Once an installer has wired a ceiling track's feed, its live terminals must be shut in so that only a tool opens them again. The feed's base is 85 x 34 mm, with its lower face 12.5 mm above the track's underside, and the cover may not hang below that underside. Distances run from the track's end, where the inside must stay open to the track. A screw head on the thickest wire comes down to 1.5 mm above the underside, and walls round the terminals to 1.8 mm. The base's deck is 1.5 mm thick. It has a 3.4 mm hole at 22 mm on the centre line, with an M3 thread above it, and two windows 2.1 mm wide, from 74.8 to 80.9 mm, 8 mm either side of centre. Indoor use; 100,000 a year.

The cover is a shallow tray in flame-retardant PC-ABS, which is tough and takes a good white surface. It supports no live part, so it does not need a stiffer, dearer plastic.

Its walls are 1.6 mm thick. The floor is 1.4 mm, because the lowest terminal screw leaves only 1.5 mm above the underside. The end towards the track is open.

One screw is enough if the other end hooks on. Two fins, 1.5 mm thick, rise through the windows. The cover then slides about 2 mm towards the track, and their toes reach 1.7 mm over the deck with 0.1 mm of play. The toes have a lead-in, which leaves the last 1 mm by the window flat to bear on the deck. Their notches are the one undercut, and a single slide in the mould forms them.

The screw stands in a well 6.4 mm across at 22 mm. Its head bears on a 1.6 mm web at the top of the well, close under the deck, so tightening it does not bow the floor.

The model, in OpenSCAD:

```openscad
/* Feed cover. */

$fn = 96;

WALL = 1.6;  // mouldings
DRAFT = 0.5;
RAIL_W = 34;
RAIL_H = 20;
BAND = 12.5;
STUD_H = 4;
FEED_L = 85;
FEED_R = 3;
COVER_X = 22;
WELL_D = 6.4;
COVER_T = 1.4;  // its floor clears a terminal screw on 2.5 mm2 wire
HOOKS = [[75, -8], [75, 8]];  // the cover's free end hooks over the base's deck
HOOK_L = 3.5;
HOOK_T = 1.5;
HOOK_TOE = 2;
STRIP_T = 2;
DECK = RAIL_H - STUD_H - STRIP_T;
M3_FREE = 3.4;
EDGE_R = 0.6;  // round along the cover's outer bottom edges
eps = 0.01;

// How far a drafted wall leans over a height h
function draft(h) = h * tan(DRAFT);

// Hulls a corner post into the feed's outline, running out past the open end at x = 0
module feed_outline(start = -5) {
    hull()
        for (x = [start, FEED_L - FEED_R], side = [-1, 1])
            translate([x, side * (RAIL_W / 2 - FEED_R), 0])
                children();
}

// Drafted corner post with a rounded bottom edge
module corner_post() {
    arc_x = FEED_R - draft(BAND - EDGE_R) - EDGE_R / cos(DRAFT);
    steps = 16;
    rotate_extrude()
        polygon(concat(
            [[0, 0]],
            [for (i = [0:steps])
                let (a = -90 + i * (90 - DRAFT) / steps)
                [arc_x + EDGE_R * cos(a), EDGE_R + EDGE_R * sin(a)]],
            [[FEED_R, BAND], [0, BAND]]
        ));
}

module cover() {
    intersection() {
        feed_outline() corner_post();
        // drafted end face at x = 0
        rotate([90, 0, 0])
            linear_extrude(2 * RAIL_W, center = true)
                polygon([
                    [draft(BAND + 1), -1],
                    [FEED_L + 1, -1],
                    [FEED_L + 1, BAND + 1],
                    [-draft(1), BAND + 1]
                ]);
    }
}

module cavity() {
    r = max(FEED_R - WALL, 0.5);
    feed_outline()
        translate([0, 0, COVER_T])
            cylinder(
                r1 = r - draft(BAND - COVER_T),
                r2 = r + draft(eps),
                h = BAND - COVER_T + eps
            );
}

module cone(r1, r2, height, z) {
    translate([COVER_X, 0, z - eps])
        cylinder(r1 = r1, r2 = r2, h = height + eps);
}

// Two fins at the end wall, notched to slide on to the base's deck, with a lead-in.
module cover_hooks() {
    x = HOOKS[0][0];
    toe = DECK + 0.1;
    top = DECK + 2.5;
    length = FEED_L - x + 1;
    lean = 2 * draft(top - COVER_T);

    difference() {
        for (p = HOOKS)
            translate([p[0] - HOOK_TOE + length / 2, p[1], COVER_T - eps])
                linear_extrude(
                    top - COVER_T + eps,
                    scale = [1 - lean / length, 1 - lean / HOOK_T]
                )
                    square([length, HOOK_T], center = true);

        // notches
        rotate([90, 0, 0])
            linear_extrude(2 * RAIL_W, center = true) {
                polygon([
                    [x - HOOK_TOE, BAND],
                    [x, BAND],
                    [x, toe],
                    [x - HOOK_TOE + 0.8, toe],
                    [x - HOOK_TOE, toe + 0.4]
                ]);
                polygon([
                    [x + HOOK_L, BAND - 2],
                    [FEED_L, BAND - 2],
                    [FEED_L, top + eps],
                    [x + HOOK_L - 0.1, top + eps]
                ]);
            }
    }
}

union() {
    difference() {
        union() {
            difference() {
                cover();
                cavity();
            }
            cone(WELL_D / 2 + 1.4, WELL_D / 2 + 1.2, BAND - COVER_T, COVER_T);  // screw well
        }
        cone(WELL_D / 2, WELL_D / 2 - 0.15, BAND - WALL, 0);
        translate([COVER_X, 0, -eps])
            cylinder(d = M3_FREE, h = RAIL_H);
    }
    cover_hooks();
}
```
